The cover closes the open side of a wheel-hub motor, carries one of its two bearings and turns with the wheel. Depths are from the hub's open face, positive away from the hub.

- Hub: bore 104, rim 116 in diameter; the annulus between is free for joining. The tyre ends at +4.5.
- Bearing 6003 (35 outside, 10 wide), from -3 to +7. Its inner ring slides on the axle, which has a shoulder at -3, and is bonded there. The cover must not load it endways.
- Shaft seal 30 x 7, outside the bearing.
- Encoder ring, bore 42, 2 thick, from -5 to -3.
- Brake disc from +10.5 to +13; its opening is 48.2 round with two flats 42.2 apart. Brake torque 6 N m.
- A 2 kN knock at mid-tyre puts 1 kN on this bearing.
- Damp floors, disinfectant. 1,000 a year, two per robot.

Everything here must run true to the hub's bore, so I turn the spigot, bearing seat and seal seat in one chucking, from 6061-T6. The 103.9 mm spigot centres the cover in the hub. The bearing seat is 34.98 mm, a press fit, and its shoulder stands 0.15 mm behind the bearing's nominal place. The bearing is pressed home against it before the cover goes on; its inner ring then stops 0.15 mm short of the axle's shoulder, so tightening the cover doesn't load the balls. A raised ring of 41.96 mm on the inside takes the encoder ring.

Six M3 screws on a 110 mm circle hold the 4.5 mm flange. Braking asks 6 N m / 55 mm = 109 N of them together, 18 N each.

Metal to metal, this joint would let water into the motor, and the 1.3 mm of face between the hub's bore and the screw holes is too narrow for an O-ring's groove. So a thin film of neutral-cure silicone goes on the hub's face, all round and about each screw, before the cover is screwed down. It is renewed whenever the wheel is opened. Bare 6061 also pits under disinfectant, so the cover is anodised, 15 µm thick and sealed, with the bearing seat masked. The coat adds about 0.015 mm to an outside diameter and takes as much from a bore, so the sizes given here hold after anodising.

The brake disc is driven by two flats milled 42 mm apart on the 48 mm boss; that needs no key or spline. They are 8 mm long and end just short of the bearing's shoulder, so 6 mm of metal remains between each flat and the seal's bore.

CAD program (CadQuery, mm):

```python
"""Hub cover, about the wheel's axis. z = 0 is the tyre's middle and z points into the hub, whose open face is at z = -18; the brief's depths are -18 - z."""

import math
import cadquery as cq

CLEAR = {3: 3.4, 4: 4.5, 5: 5.5, 6: 6.6, 8: 9}  # clearance holes, ISO 273 medium
TYRE_W = 45
RIM_D = 116
HUB_BORE = 104
HUB_ROOM = 15
HUB_MOUTH = -18
HUB_BOSS_D = 48
COVER_END = -33.5
COVER_PCD = 110
BEARING = (17, 35, 10)
SEAL = (17, 30, 7)
ENCODER = (42, 56, 2)
COVER_SPIGOT = HUB_BORE - 0.1
BEARING_SEAT = 34.98
ENCODER_SEAT = 41.96
BEARING_FLOAT = 0.15
BRAKE_AF = 42
BRAKE_FLATS_L = 8
SIDES = (-1, 1)


def ring(radius, count, first=0):
    return [(radius * math.cos(a), radius * math.sin(a)) for a in (math.radians(first + 360 * k / count) for k in range(count))]


SEAT_END = HUB_ROOM + BEARING[2]
TREAD_EDGE = TYRE_W / 2
COVER_SCREWS = ring(COVER_PCD / 2, 6)
COVER_FACE = -HUB_ROOM + ENCODER[2]
COVER_INNER = [(ENCODER_SEAT / 2 - 0.3, COVER_FACE), (ENCODER_SEAT / 2, COVER_FACE - 0.3), (ENCODER_SEAT / 2, -HUB_ROOM), (HUB_BORE / 2 - 0.6, -HUB_ROOM), (COVER_SPIGOT / 2, -HUB_ROOM - 0.6),
               (COVER_SPIGOT / 2, HUB_MOUTH), (RIM_D / 2 - 0.2, HUB_MOUTH), (RIM_D / 2 - 0.2, -TREAD_EDGE)]
COVER_OUTER = [(HUB_BOSS_D / 2 - 1, COVER_END), (HUB_BOSS_D / 2, COVER_END + 1), (HUB_BOSS_D / 2, -TREAD_EDGE)]
COVER_BORE = [(BEARING_SEAT / 2 + 0.5, COVER_FACE), (BEARING_SEAT / 2, COVER_FACE - 0.5), (BEARING_SEAT / 2, -SEAT_END - BEARING_FLOAT), (SEAL[1] / 2, -SEAT_END - BEARING_FLOAT),
              (SEAL[1] / 2, COVER_END + 0.6), (SEAL[1] / 2 + 0.6, COVER_END)]

# Anodised 0.015 thick, all but the bearing seat; sizes hold after it. A film of silicone seals the flange's face at HUB_MOUTH.
cover = (
    cq.Workplane("XZ")
    .polyline(COVER_INNER + COVER_OUTER[::-1] + COVER_BORE[::-1])
    .close()
    .revolve(360, (0, 0), (0, 1))
)
screw_holes = (
    cq.Workplane("XY", origin=(0, 0, -TREAD_EDGE))
    .pushPoints(COVER_SCREWS)
    .circle(CLEAR[3] / 2)
    .extrude(HUB_MOUTH + TREAD_EDGE)
)
brake_flats = (
    cq.Workplane("XY", origin=(0, 0, COVER_END))
    .pushPoints([(0, s * (BRAKE_AF / 2 + 3)) for s in SIDES])
    .box(HUB_BOSS_D, 6, BRAKE_FLATS_L, centered=(True, True, False))
)

result = cover.cut(screw_holes).cut(brake_flats)
```
